- Purpose: the front cross member of a robot's ankle gimbal. A servo on the foot turns it, and it carries the gimbal's two side plates.
- Datum: the servo's axis, at its output face.
- Servo output: 32 mm across, 12 mm pilot standing 2 mm out, and on a 24 mm circle three M3 threads, evenly spaced with one at the bottom, and a 3 mm dowel at the top.
- Side plates: inner faces 29 mm either side of the axis, 26 mm high there. Each has holes for M3 screws at ±8.5 mm height and a 2.5 mm dowel hole at axis height, all 3 mm from the datum face.
- The other ankle axis crosses 54 mm behind the datum face. The shin's servo and its leads turn about it there, and mustn't catch on this part. Nor must the shin's tube, which leans up to 60° forward about that axis and reaches 7.5 mm before its own middle line.
- Loads: half of a 170 N landing, 10 N m about the servo's axis, and 10 N m about the other ankle axis, shared with a rear member 102 mm away.
- Needed: 80 a year.

The side plates' holes lie 3 mm from the datum face, so a plate 6 mm thick puts the threads and dowels in the middle of its edge. It is milled all round from 6061-T6, as its ends set the gimbal's width of 58 mm and its squareness; a jig places the end holes.

The servo's 10 N m leaves through the ends as 10 / 0.058 = 172 N each. The other axis adds 10 / 0.102 = 98 N, and the landing 43 N. A 2.5 mm dowel sunk 5 mm in each end takes all three at about 25 MPa.

The ends are 25 mm high, just inside the side plates. The middle grows to 34 mm, because the lowest countersink reaches 15.4 mm from the axis. Countersunk screws keep the rear face flush for the leads. The pilot bore goes right through. With the shin 60° forward, its middle line passes the top rear edge at 48 cos 60° - 17 sin 60° = 9.3 mm, so the tube clears it by 1.8 mm; the middle can't grow much taller.

The part in build123d (millimetres):

```python
"""Gimbal front. z = 0 is the datum face; z runs back toward the other ankle axis, and y is up."""

import math
from collections import namedtuple
from build123d import *

Plug = namedtuple("Plug", "name socket x rating")
MICRO_FIT = Plug("Micro-Fit 1x4", (13.3, 4.3, 6.2), 7.3, {"amps": 13, "mm2": 1.35})
Module = namedtuple("Module", "name side length gap output circle pilot m corner flank grams rated peak rpm ratio amps plug")
LARGE = Module("Large", 48, 40, 4, 32, 24, 12, 3, 17.5, (17, 10), 165, 3.5, 10, 45, 270, 4, MICRO_FIT)
PILOT_H = 2
LEAD_IN = 0.3
PLATE, BRIDGE = 3, 6                                        # plates, and those that are tapped in their edges
DOWEL_D = 2.5
DOWEL_L = 8
SLOT_RUN = 0.5
GIMBAL_PINS = (0,)
DOWELS = {"Dowel": DOWEL_L, "Short dowel": 6}               # their lengths; in a fork each stands out by a plate's thickness
GIMBAL_X = 29
GIMBAL_H = 13
GIMBAL_HOLE = 8.5
X = Vector(1, 0, 0)
Z = Vector(0, 0, 1)
CUT = Mode.SUBTRACT
BOTH = (1, -1)


def outline(*corners):
    """A face through corners (u, v) or (u, v, radius)."""
    points, edges, ends = [Vector(*c[:2]) for c in corners], [], []
    for k, (p, c) in enumerate(zip(points, corners)):
        if len(c) < 3 or not c[2]:
            ends.append((p, None, p))
            continue
        a, b = (points[k - 1] - p).normalized(), (points[(k + 1) % len(points)] - p).normalized()
        half = math.acos(a.dot(b)) / 2
        run = c[2] / math.tan(half)
        ends.append((p + a * run, p + (a + b).normalized() * (c[2] / math.sin(half) - c[2]), p + b * run))
    for (start, middle, end), following in zip(ends, ends[1:] + ends[:1]):
        if middle is not None:
            edges.append(Edge.make_three_point_arc(start, middle, end))
        if (following[0] - end).length > 1e-6:
            edges.append(Edge.make_line(end, following[0]))
    face = Face(Wire(edges))
    return face if face.normal_at().Z > 0 else -face


def symmetric(*half):
    """The outline whose right half has these corners, from below upward."""
    return outline(*half, *[(-c[0], *c[1:]) for c in reversed(half) if c[0]])


def turned(*corners):
    """A body of revolution about z through corners (radius, z)."""
    return Solid.revolve(Plane.XZ * outline(*corners), 360, Axis.Z)


Hole = namedtuple("Hole", "at along d depth kind blind sink recess head screw use way", defaults=(False, 0, 0, 0, None, None, None))
PITCH = {2.5: 0.45, 3: 0.5, 4: 0.7, 5: 0.8}
CLEARANCE = {2.2: 2.5, 2.5: 2.9, 3: 3.4, 4: 4.5, 5: 5.5}
HEAD_ROOM = {2.2: 5, 2.5: 5.2, 3: 6.2, 4: 8, 5: 10}
SINK = 2.24                 # ISO 10642 head, in diameters


def screw_size(name):
    return [float(v) for v in name.split()[-1].lstrip("M").split("x")]


def seats(screw, use, points, along, depth, recess=0):
    """Clearance holes for a screw, from the face on which its head bears."""
    m = screw_size(screw)[0]
    return [Hole(Vector(p), along, CLEARANCE[m], depth, "plain", False, SINK * m * screw.startswith("Countersunk"), recess, HEAD_ROOM[m], screw, use) for p in points]


def tapped(m, points, along, through=0, depth=0):
    return [Hole(Vector(p), along, m, through or depth or 2 * m + 1, "tap", not through) for p in points]


def reamed(d, points, along, depth):
    return [Hole(Vector(p), along, d, depth, "ream", sink=d + 2 * LEAD_IN) for p in points]


def dowel_seat(dowel, at, along):
    """The blind, reamed hole that such a dowel is pressed into."""
    return Hole(Vector(at), along, DOWEL_D, DOWELS[dowel] - PLATE + 0.8, "ream", True, DOWEL_D + 2 * LEAD_IN, screw=dowel, use="dowel")


def drill_depth(h):
    """How deep a hole has the drill's full diameter."""
    return h.depth + (3 * PITCH[h.d] if h.kind == "tap" and h.blind else 0)


def slot_cutter(h):
    with BuildPart() as p:
        with BuildSketch():
            SlotCenterToCenter(SLOT_RUN, h.sink)
        extrude(amount=LEAD_IN, taper=45)
        with BuildSketch():
            SlotCenterToCenter(SLOT_RUN, h.d)
        extrude(amount=h.depth)
    return Plane(origin=h.at, x_dir=h.way, z_dir=h.along) * p.part


def cutter(h):
    if h.kind == "slot":
        return slot_cutter(h)
    r, core = h.d / 2, (h.d - PITCH[h.d] if h.kind == "tap" else h.d) / 2
    mouth = [(h.sink / 2, 0), (r, h.sink / 2 - r)] if h.sink else [(r, 0)]
    well = [(h.head / 2, -h.recess), (h.head / 2, 0)] if h.recess else []
    end = [(core, h.depth), (core, drill_depth(h)), (0, drill_depth(h) + 0.6 * core)] if h.blind else [(0, h.depth)]
    return Plane(origin=h.at, z_dir=h.along) * turned((0, -h.recess), *well, *mouth, (r, h.depth), *end)


def drilled(builder, holes):
    """The built piece with its holes. It keeps their list, and its shape before them, for the screws and the machines."""
    part = builder.part.cut(*map(cutter, holes)) if holes else builder.part
    part = Part(Compound(part.solids()).wrapped)
    part.holes, part.blank = holes, builder.part
    return part


def output_circle(module, z):
    """The three screws of a module's output, then its dowel."""
    return [(module.circle / 2 * math.cos(math.radians(a)), module.circle / 2 * math.sin(math.radians(a)), z) for a in (30, 150, 270, 90)]


def output_holes(module, screw, thick, recess=0, hidden=False):
    """What a piece needs whose face z = 0 is bolted to an output: pilot bore, dowel hole and screw seats."""
    *bolts, dowel = output_circle(module, thick - recess)
    holes = seats(screw, "output", bolts, -Z, thick - recess, recess)
    holes += [] if hidden else reamed(module.pilot, [(0, 0, 0)], Z, thick)
    return holes + [h._replace(depth=2 * PILOT_H, blind=True) if thick > BRIDGE else h for h in reamed(module.m, [(*dowel[:2], 0)], Z, thick)]


def flat(face, thick, *windows):
    """A plate on z = 0."""
    with BuildPart() as p:
        with BuildSketch():
            add(face)
            for window in windows:
                add(window, mode=CUT)
        extrude(amount=thick)
    return p


def edge_holes(m, half, pitch, pins=()):
    """Two tapped holes in each end of a bridge, and those of the dowels that locate the fork's plates and take their torque."""
    dowels = [dowel_seat("Dowel", (s * half, v, BRIDGE / 2), -s * X) for s in BOTH for v in pins]
    return [h for s in BOTH for h in tapped(m, [(s * half, t * pitch, BRIDGE / 2) for t in BOTH], -s * X)] + dowels


h = GIMBAL_H - 0.5
p = flat(symmetric((7, -17, 6), (14, -h, 4), (GIMBAL_X, -h, 1), (GIMBAL_X, h, 1), (14, h, 4), (7, 17, 6)), BRIDGE)

result = drilled(p, output_holes(LARGE, "Countersunk screw M3x12", BRIDGE) + edge_holes(3, GIMBAL_X, GIMBAL_HOLE, GIMBAL_PINS))
```
